- First pinion of a micro servo, fixed on the motor's shaft. Datum z = 0: the motor's front face.
- Shaft: 1.0 mm, ending at z 1.6, with a straight hard knurl 1.09 mm across from z 0.4 to 1.4.
- Drives a steel wheel: 23 teeth, module 0.3, 25 degrees, shift −0.91, at 4.35 mm centres, z 0.5 to 1.0. Ratio 23:7.
- The motor's pilot stands up to z 0.25, and another wheel passes over at z 1.9.
- Motor and pinion are fitted together through a 3.0 mm hole.
- 36,600 rpm unloaded, 1.7 mN m stalled. Greased.

The load is tiny: 1.7 mN m at a working radius of 1.0 mm is 1.7 N. What decides the material is the fixing. Free-cutting brass C360 lets the hard knurl bite in, so the pinion needs no key or glue. Only 0.31 mm of metal lies between bore and tooth root, and a hardened pinion could crack there.

It has 7 teeth, shifted by +0.45. At 25 degrees anything above 0.375 avoids undercut. The 2.87 mm tip circle passes the 3.0 mm hole, so the pinion can be pressed on before the motor goes in.

The wheel is only 0.5 mm thick, but the pinion is 1.2 mm long. It covers the whole knurl from z 0.4 and ends level with the shaft. A small countersink at the lower end starts the 1.0 mm bore on the shaft. The bar is turned and drilled, then hobbed.

The model, in CadQuery:

```python
"""Motor pinion. Here z = 0 is its lower end, which sits 0.4 mm above the motor's front face."""

import math
import cadquery as cq

EDGE_BREAK = 0.1
MODULE = 0.3
BACKLASH = 0.006  # off the thickness of the pinion's teeth
FAST_PINION = dict(teeth=7, shift=0.45, tip_d=2.87, angle=25)
MOTOR_PINION_L = 1.2
MOTOR_SHAFT_D = 1


def involute(angle):
    return math.tan(angle) - angle


def gear_body(length, teeth, shift, tip_d, angle, thinning=BACKLASH):
    """Involute teeth, the first on +x; each flank is two arcs through five points of the involute."""
    angle = math.radians(angle)
    pitch_r = MODULE * teeth / 2
    base_r, root_r, tip_r = pitch_r * math.cos(angle), pitch_r - MODULE * (1.25 - shift), tip_d / 2
    thickness = MODULE * (math.pi / 2 + 2 * shift * math.tan(angle)) - thinning

    def flank(share, side):
        pressure = math.atan(share * math.sqrt((tip_r / base_r) ** 2 - 1))
        r, half = base_r / math.cos(pressure), thickness / (2 * pitch_r) + involute(angle) - involute(pressure)
        return r * math.cos(half), side * r * math.sin(half)

    tooth = (
        cq.Workplane("XY")
        .moveTo(0, 0)
        .lineTo(*flank(0, -1))
        .threePointArc(flank(0.4, -1), flank(0.6, -1))
        .threePointArc(flank(0.8, -1), flank(1, -1))
        .threePointArc((tip_r, 0), flank(1, 1))
        .threePointArc(flank(0.8, 1), flank(0.6, 1))
        .threePointArc(flank(0.4, 1), flank(0, 1))
        .close()
        .extrude(length)
    )
    body = cq.Workplane("XY").circle(root_r).extrude(length)
    for i in range(teeth):
        body = body.union(tooth.rotate((0, 0, 0), (0, 0, 1), 360 * i / teeth))
    return body


result = (
    gear_body(MOTOR_PINION_L, **FAST_PINION)
    .faces("<Z")
    .workplane(origin=(0, 0, 0))
    .cskHole(MOTOR_SHAFT_D, MOTOR_SHAFT_D + 2 * EDGE_BREAK, 90)
)
```
